A rover's rear strut turns on a fixed axle, through which two wheel leads run. Datum: the back of the plate that carries it; z outward.

- Plate: 3.5 mm thick, 12 mm bore, three M1.6 threads on an 8 mm radius, screwed from behind. Behind it, a motor pad begins 12.6 mm from the axis.
- Two bearings of 10 mm bore, at z = 6.5 to 10.5 and 30 to 34. Their inner rings are clamped outward from z = 6.5 by sleeves and an M10 x 0.5 nut at z = 46 to 48.5.
- The leads are 1.2 mm thick. Their plugs sit in a capsule, 7.45 mm in diameter, from z = 20.7 to 37. A hollow M8 x 0.5 screw holds it from outside and ends at z = 48.5.
- Load: 50 N across the axis at z = 59.5.
- Down to -40 °C, without the bearings working loose. Mass counts.
- Four a year.

The axle must be hollow, slim and true to steel bearings in the cold. Aluminium would shrink away from their bores; steel would weigh nearly twice as much. Titanium grade 2 shrinks about as steel does, and the piece is turned from bar.

A 20.5 x 2 mm flange bears on the back of the plate, and an 11.96 mm spigot centres it. Beyond the plate the diameter drops to 11.4 mm, whose end at z = 6.5 is the shoulder for the first bearing. From there one 9.99 mm diameter runs to the end, so both bearings slide on.

Along the tube, the worst section is at that shoulder: 50 N x 53 mm = 2,650 N mm over 74 mm³, or 36 MPa. The flange's most loaded screw takes about 2,975 / (1.5 x 8) = 250 N.

The bore is 7 mm, and opens to 7.5 mm from z = 20.7, which gives the capsule a step to sit on. Where the inner and outer threads overlap, the wall is only about 0.7 mm.

The model, in CadQuery:

```python
"""Spindle. The fixed hollow axle, through which the wheel leads run; z = 0 bears on the motor plate."""

import math
import cadquery as cq

CLEAR = {1.6: 1.8, 2: 2.2}
SLIP = 0.04  # taken off the diameter of a pilot
JOURNAL_PLAY = 0.01  # a bearing's inner ring slides on the axle (g6)
LEAD_IN = 0.3
NANO = (3.2, 2, 4)
FERRULE = (2, 3)
SPINDLE_BEARING = (10, 15)
S_PLATE = 35.5
S_DISC = 39
S_SPINDLE_BEARINGS = (42, 65.5)
S_END = 84
SPINDLE_BORE, SPINDLE_MOUTH, MOUTH_THREAD = 7, 7.5, (8, 6.5)
GLAND = (7.3, 11.5)
BUNG_WALL, PLUG_FLOAT = 1.5, 0.4
B_PLUG = BUNG_WALL + PLUG_FLOAT + NANO[2]  # along the capsule (the bung): where the plugs mate; the next line gives the middle of the ferrules crimped on the leads
B_FERRULE = 2 * B_PLUG + FERRULE[1] / 2
BUNG_L = B_FERRULE + FERRULE[1] / 2 + BUNG_WALL
S_BUNG = S_END - GLAND[1] - BUNG_L
SPINDLE_FLANGE, SPINDLE_PILOT, SPINDLE_SCREW = (20.5, 2), 12, 8


def polar(radius, angle):
    return radius * math.cos(math.radians(angle)), radius * math.sin(math.radians(angle))


def circle_of(radius, count, start=0):
    return [polar(radius, start + 360 * k / count) for k in range(count)]


def section(*corners):
    """Half a turned piece's section, from corners (diameter, z) or (diameter, z, chamfer)."""
    places, points = [cq.Vector(c[0] / 2, c[1]) for c in corners], []
    for k, (corner, here) in enumerate(zip(corners, places)):
        ends = places[k - 1], places[(k + 1) % len(places)]
        points += [here + (end - here).normalized() * corner[2] for end in ends] if len(corner) > 2 else [here]
    return cq.Workplane("XZ").polyline([(p.x, p.y) for p in points]).close()


SPINDLE_SCREWS = circle_of(SPINDLE_SCREW, 3, 180)

flange, back, (mouth, deep) = SPINDLE_FLANGE[0], -SPINDLE_FLANGE[1], MOUTH_THREAD
pilot, seat = SPINDLE_PILOT - SLIP, SPINDLE_BEARING[0] - JOURNAL_PLAY
disc, shoulder, bung, end = (s - S_PLATE for s in (S_DISC, S_SPINDLE_BEARINGS[0], S_BUNG, S_END))
spindle = section(
    (SPINDLE_BORE, back, 0.5), (flange, back, LEAD_IN), (flange, 0), (pilot, 0), (pilot, disc), (seat + 1.4, disc + 0.5),
    (seat + 1.4, shoulder), (seat, shoulder), (seat, end, 0.4), (mouth, end, 0.1), (mouth, end - deep),
    (SPINDLE_MOUTH, end - deep), (SPINDLE_MOUTH, bung), (SPINDLE_BORE, bung),
).revolve(360, (0, 0), (0, 1))
screw_holes = cq.Workplane("XY").pushPoints(SPINDLE_SCREWS).circle(CLEAR[1.6] / 2).extrude(-SPINDLE_FLANGE[1])

result = spindle.cut(screw_holes)
```
